A machine bed stands on feet over a concrete floor, and this part sets the height of one foot by at least 5 mm either way and carries it. The foot is a plate 30 mm thick with an M30 x 2 thread through it, nominally 20 mm above the floor, and a lock nut 15 mm high goes on top; below lies a floor pad, 10 mm high, with a recess 31 mm across, whose bottom is 8 mm above the floor. An M16 anchor stud rises on the same axis to 106 mm above the floor, and its nut, 14.8 mm high, must clamp the foot down through this part, which bears up to 25 kN in a dusty hall; 4,000 are needed a year.

The anchor shares the axis, so the bolt is hollow: an 18 mm bore clears the M16 stud. I turn it from C45 hexagon bar, which leaves a head 36 mm across flats without milling, and blacken it.

The foot's load goes down through the threaded length, whose root is 27.5 mm outside and 18 inside: 25,000 / 340 = 74 MPa.

The length is 79 mm. Standing in the pad, the bolt's top is 87 mm above the floor, so the anchor nut ends at 102 and the stud still shows 4 mm. The thread is 60 mm long and ends in a neck of 27 mm. The head's underside stands 73 mm up, 8 mm above the lock nut, so the foot can rise by 8 mm, with 10 mm of thread left in the nut; the gap over the pad lets it sink by 10. The tip has a chamfer of 1.2 mm to start in the plate.

CAD program (CadQuery, mm):

```python
"""Levelling bolt. z = 0 is its tip, which stands in the pad 8 mm above the floor; the head is up."""

import math
import cadquery as cq

LEVELLER_HEX, LEVELLER_THREAD, LEVELLER_HEAD, LEVELLER_LENGTH, LEVELLER_BORE = 36, 60, 65, 79, 18
THREAD_DIAMETER, NECK_DIAMETER = 30, 27
TIP_CHAMFER = 1.2
STEP_CHAMFER = 0.45 * (THREAD_DIAMETER - NECK_DIAMETER) / 2  # leaves a flat ring around the neck

thread = (
    cq.Workplane("XY")
    .circle(THREAD_DIAMETER / 2)
    .extrude(LEVELLER_THREAD)
    .faces("<Z").edges().chamfer(TIP_CHAMFER)
    .faces(">Z").edges().chamfer(STEP_CHAMFER)
)
neck = (
    cq.Workplane("XY", origin=(0, 0, LEVELLER_THREAD))
    .circle(NECK_DIAMETER / 2)
    .extrude(LEVELLER_HEAD - LEVELLER_THREAD)
)
head = (
    cq.Workplane("XY", origin=(0, 0, LEVELLER_HEAD))
    .polygon(6, LEVELLER_HEX / math.cos(math.pi / 6))
    .extrude(LEVELLER_LENGTH - LEVELLER_HEAD)
)
bore = cq.Workplane("XY").circle(LEVELLER_BORE / 2).extrude(LEVELLER_LENGTH)

result = thread.union(neck).union(head).cut(bore)
```
